Needed: the sheet for a servo rotor's core, 0.5 mm thick, 240 to a motor and 1.2 million a year.

The core is pressed cold onto a 45 mm shaft over a key 14 wide, whose top is 26 mm from the axis, and passes on 67 N m. Round it lie two rows of eight magnets, each row 60 mm long. A magnet spans 42 degrees and has its inner face at a radius of 45.05. The magnets are bonded on and must be evenly spaced. To cancel cogging, the second row stands 7.5 degrees round from the first. The stator's sheet, bored 100, is stamped from the same strip and should not cost extra material. Keep the rotor's inertia low where the flux allows. One tool for both rows, please.

One sheet can serve both rows if it is not symmetrical about its keyway. Eight small ribs space the magnets, and I set them 3.75 degrees off the key's centre line. Turned over, the same sheet puts them 3.75 degrees off the other way, which makes the 7.5.

The disc is 90 across and the ribs add 1 mm, so it drops out of the stator's 100 mm bore with 4 mm to spare all round. It is stamped from M400-50A in the first stations of that die. Each rib is 2 wide, in a gap of about 2.4 between neighbouring magnets.

The bore is 44.97, a light press on the shaft that centres the core; the key carries the torque. The keyway is 14.06 wide with 0.4 mm corners, and clears the key's top by 0.3. Eight 10 mm holes on a 68 circle, one behind the middle of each pole, take out mass.

The model, in FreeCAD:

```python
"""Rotor lamination. Punched from the middle of the stator's sheet."""

import FreeCAD as App
import Part
from FreeCAD import Vector

CORE_FIT = 0.03  # the rotor's packs are pressed on cold
KEY_PLAY = 0.06
SHEET = 0.5  # with its insulating coat
POLES, SKEW = 8, 7.5
ROTOR_D, ROTOR_BORE = 90, 45
POLE_RIB_W, POLE_RIB_H = 2, 1
VENT_PCD, VENT_D = 68, 10
ROTOR_KEY, ROTOR_KEYWAY_DEPTH = (14, 9, 110), 5.5
ROTOR_KEY_Y = ROTOR_BORE / 2 - ROTOR_KEYWAY_DEPTH
POLE_ANGLE = 360 / POLES
FIRST_RIB = 90 + SKEW / 2  # off the keyway by half the skew: turned over, the same lamination makes the second row
FIRST_POLE = FIRST_RIB + POLE_ANGLE / 2
CORE_KEYWAY, CORE_KEYWAY_R = (ROTOR_KEY[0] + KEY_PLAY, ROTOR_KEY_Y + ROTOR_KEY[1] + 0.3), 0.4
CORE_BORE = ROTOR_BORE - CORE_FIT

O, Z = Vector(0, 0, 0), Vector(0, 0, 1)

blank = Part.makeCylinder(ROTOR_D / 2, SHEET).rotated(O, Z, FIRST_RIB)
rib = Part.makeBox(2 * POLE_RIB_H, POLE_RIB_W, SHEET, Vector(ROTOR_D / 2 - POLE_RIB_H, -POLE_RIB_W / 2, 0))
ribs = [rib.rotated(O, Z, FIRST_RIB + i * POLE_ANGLE) for i in range(POLES)]
blank = blank.multiFuse(ribs).removeSplitter()

bore = Part.makeCylinder(CORE_BORE / 2, SHEET).rotated(O, Z, 90)
keyway = Part.makeBox(CORE_KEYWAY[0], CORE_KEYWAY[1], SHEET, Vector(-CORE_KEYWAY[0] / 2, 0, 0))
corners = [
    e for e in keyway.Edges
    if abs(e.CenterOfMass.z - SHEET / 2) < 1e-6 and e.CenterOfMass.y > CORE_KEYWAY[1] / 2
]
keyway = keyway.makeFillet(CORE_KEYWAY_R, corners)
vent = Part.makeCylinder(VENT_D / 2, SHEET, Vector(VENT_PCD / 2, 0, 0))
vents = [vent.rotated(O, Z, FIRST_POLE + i * POLE_ANGLE) for i in range(POLES)]

lamination = blank.cut([bore, keyway] + vents).removeSplitter()

result = lamination
Part.show(result)
```
